Behind this window, small blue lamps draw the robot's eyes and smile. Guests should see the lamps when lit, and a plain dark face when not.

It closes an opening in the front of a ball-shaped head shell with an inner radius of 114.85 mm. Seen from the front the opening is 154 mm wide and 118 high, with 40 mm corner radii, and its middle lies 11 mm below the ball's centre. The window goes in from behind. A flat lamp board of about 65 g stands 72 mm ahead of the ball's centre and hangs on four posts that are bonded to the window's inside, at 50 mm to each side and 43 mm above and below the centre. The face is wiped with mild cleaner. One per head, 150 heads a year.

It has to be clear enough for the lamps and dark enough to hide the board, so I use blue-tinted acrylic, coloured through. There is no film to peel when the face is wiped.

The sheet is formed to a ball of 114.7 mm outer radius. That follows the shell's inside with 0.15 mm left for glue, so the edge of the opening shows an even line. A flat pane would touch the curved shell at only a few points.

After forming, the outline is routed 5 mm larger than the opening all round: 164 x 128 mm with 45 mm corners. That lap is the glue seat, and it lies out of sight behind the shell. The wall is 3 mm, ample for a 65 g board on four bonded posts. There are no holes to start a crack in the acrylic. Nicks in the routed edge still could, so the edge is sanded smooth before the window is glued in.

The part in OpenSCAD (millimetres):

```openscad
// Window.

$fn = 180;

WALL = 3;
BOND = 0.15;
HEAD_R = 121;
FACE_R = HEAD_R - WALL - BOND;  // outside of the shell with the opening; other pieces of the head, of radius HEAD_R, lap over it
WINDOW_Z = -11;
WINDOW_W = 154;
WINDOW_H = 118;
WINDOW_CORNER = 40;
WINDOW_LAP = 5;

WINDOW_R = FACE_R - WALL - BOND;

module window_outline(lap = 0) {
    translate([0, WINDOW_Z])
        offset(r = WINDOW_CORNER + lap)
            square([WINDOW_W - 2 * WINDOW_CORNER, WINDOW_H - 2 * WINDOW_CORNER], center = true);
}

// cap of a spherical shell around +z, wider than the window
module shell_cap(radius) {
    rotate_extrude()
        intersection() {
            difference() {
                circle(radius);
                circle(radius - WALL);
            }
            translate([0, radius / 2])
                square(radius);
        }
}

rotate([90, 0, 0])
    intersection() {
        linear_extrude(200)
            window_outline(WINDOW_LAP);
        shell_cap(WINDOW_R);
    }
```
